- Closes the back of a machine base 950 wide and 120 high, and holds its mains and air connections.
- Positions from the centre line and the base's underside (x, z).
- Side rails: M8 threads at x ±460, z 22 and 98.
- Two 80 mm fans inside at (±370, 62), holes on a 71.5 square.
- Mains inlet from outside: cut-out 28 × 48 at (-130, 62), M3 screws 38 apart.
- Air filter, 220 g, outside at (60, 100), M4 screws 30 apart.
- Hoses of 4 to 6 mm pass at (130, 75) and (±300, 100) in grommets for 10 mm holes.
- The floor's rear lip has M4 threads at x -300, 0 and 300, z 13.
- Fingers must not reach the fans, and the panel must be earthed at (-90, 62).
- Plugs and hoses get pulled by hand.

Nothing here needs a fold: rails and floor lip support the sheet on three sides. It is flat 2 mm steel, 950 × 120, laser-cut and powder-coated, with 2 mm corners.

The fan openings are cut into the sheet itself, which saves two bought guards. Each has nine upright slots 5 mm wide, with 3 mm bars between, and their lengths follow a 76 mm circle. They keep fingers out and leave about 2,250 mm² open in front of the blades, some 60 % of the fan's ring.

Inlet and air filter are screwed on from outside, where nobody could hold a nut, so their threads are clinch nuts pressed into the sheet. Fans, rails and floor lip get clearance holes. The three hose holes are 10 mm for their grommets, and a 4 mm hole takes the earth stud. Powder coating insulates, so the inner face is masked 12 mm across round this hole, and the stud's toothed washer and earth terminal clamp on bare steel.

CAD program (CadQuery, mm):

```python
"""Rear panel."""

import math
import cadquery as cq

CLEARANCE = {4: 4.5, 8: 9}
CLINCH = {3: 4.2, 4: 5.4}  # hole
SHEET = 2
HALF_WIDTH = 475
BASE_H = 120
POST_W = 30
PORTS = (22, 98)
POST_X = HALF_WIDTH - POST_W / 2
LIP_SCREW_Z = 13
LIP_SCREW_X = (-300, 0, 300)
REAR_STUD = (-90, 62)
FAN_X = 370
FAN_Z = 62
FAN_HOLES = 71.5
INLET_AT, INLET_CUT, INLET_PITCH = (-130, 62), (28, 48), 38  # fused IEC C14
SEPARATOR_AT, SEPARATOR_PITCH = (60, 100), 30
HOSE_PORTS = {"in": (130, 75), "left": (-300, 100), "right": (300, 100)}
GROMMET_HOLE = 10


def grid(a, b):
    """The corners of a rectangle a x b about the origin."""
    return [(i * a / 2, j * b / 2) for i in (-1, 1) for j in (-1, 1)]


def about(size, middle=0):
    return (middle - size / 2, middle + size / 2)


def fan_screws():
    return [(h * FAN_X + u, FAN_Z + v) for h in (-1, 1) for u, v in grid(FAN_HOLES, FAN_HOLES)]


REAR_NUTS = {m: [(x, at[1]) for x in about(pitch, at[0])] for m, at, pitch in ((3, INLET_AT, INLET_PITCH), (4, SEPARATOR_AT, SEPARATOR_PITCH))}

panel = (
    cq.Workplane("XZ")
    .moveTo(0, BASE_H / 2)
    .rect(2 * HALF_WIDTH, BASE_H)
    .extrude(-SHEET)
    .edges("|Y")
    .fillet(2)
)

for u in range(-32, 33, 8):
    length = round(2 * math.sqrt(38**2 - u**2))
    panel = (
        panel.pushPoints([(h * FAN_X + u, FAN_Z) for h in (-1, 1)])
        .slot2D(length, 5, 90)
        .cutBlind(-SHEET)
    )

inlet = (
    cq.Workplane("XZ", origin=(INLET_AT[0], 0, INLET_AT[1]))
    .rect(*INLET_CUT)
    .extrude(-SHEET)
    .edges("|Y")
    .fillet(2)
)
panel = panel.cut(inlet)

panel = (
    panel.pushPoints([(x, z) for x in (-POST_X, POST_X) for z in PORTS])
    .hole(CLEARANCE[8])
    .pushPoints(fan_screws() + [(x, LIP_SCREW_Z) for x in LIP_SCREW_X])
    .hole(CLEARANCE[4])
    .pushPoints(list(HOSE_PORTS.values()))
    .hole(GROMMET_HOLE)
)
for m, spots in REAR_NUTS.items():
    panel = panel.pushPoints(spots).hole(CLINCH[m])

result = panel.pushPoints([REAR_STUD]).hole(4)
```
